Three sides of a servo motor's housing need a triangular warning sign that can be read from about a metre away. That makes 15,000 signs a year.

Each goes on a flat, black-painted aluminium face. The free area is 34 × 34 mm on every side, between other labels and fittings. The housing can reach about 100 °C, and it is wiped down and now and then splashed. Corners must not lift when a cloth catches them. The sign must stick without screws or holes, because the wall behind it is part of the motor's seal.

Holes are ruled out, so the sign is self-adhesive. The adhesive must be a permanent acrylic rated for at least 100 °C on painted metal, as common rubber-based ones soften below that. Polyester film withstands 100 °C and wiping, where paper would not. Yellow stands out on the black paint.

A plain yellow triangle would warn nobody of the 100 °C housing, so the sign carries a black border and, filling the space inside it, the black hot-surface symbol (ISO 7010 W017). The border stops 1 mm short of the cut edge. Black would be lost against the black paint, and the yellow rim also allows for a cut slightly off the print. The symbol's lines come out about 1 mm wide, and a good eye makes out 0.3 mm at a metre.

The print is on the back of clear film, black first, yellow over it and white last, in inks rated for 100 °C. Without the white, the housing's black paint would show through the yellow and darken it. A cloth then rubs on polyester and never on ink.

It is an equilateral triangle with 28 mm sides, measured between sharp corners. Once rounded, it takes 26.5 of the free 34 mm and still leaves a margin of 3.7 mm at each end for placing it by hand. The corners are rounded to 1 mm, as sharp points are the first to peel.

The film is 0.2 mm thick: stiff enough to lay down without creases, and thin enough to give a cloth little edge to catch. A steel-rule die cuts the outline. It is cheap to make and ample for 15,000 a year, and one shape serves all three sides.

The model, in FreeCAD:

```python
"""Warning label."""

import FreeCAD as App
import Part
from FreeCAD import Vector
from math import cos, radians, sin

LABEL_T = 0.2
TRIANGLE = 28


def polar(r, angle):
    return r * cos(radians(angle)), r * sin(radians(angle))


def triangle_corners():
    return [Vector(*polar(TRIANGLE / 2 / cos(radians(30)), a), 0) for a in (0, 120, 240)]


# Printed on the back of clear film: black border 1 inside the edge, symbol W017 with its top toward +X, yellow behind, white last
corners = triangle_corners()
label = Part.Face(Part.makePolygon(corners + corners[:1])).extrude(Vector(0, 0, LABEL_T))
upright = [e for e in label.Edges if e.BoundBox.ZLength > LABEL_T / 2]
label = label.makeFillet(1, upright)

result = label
Part.show(result)
```
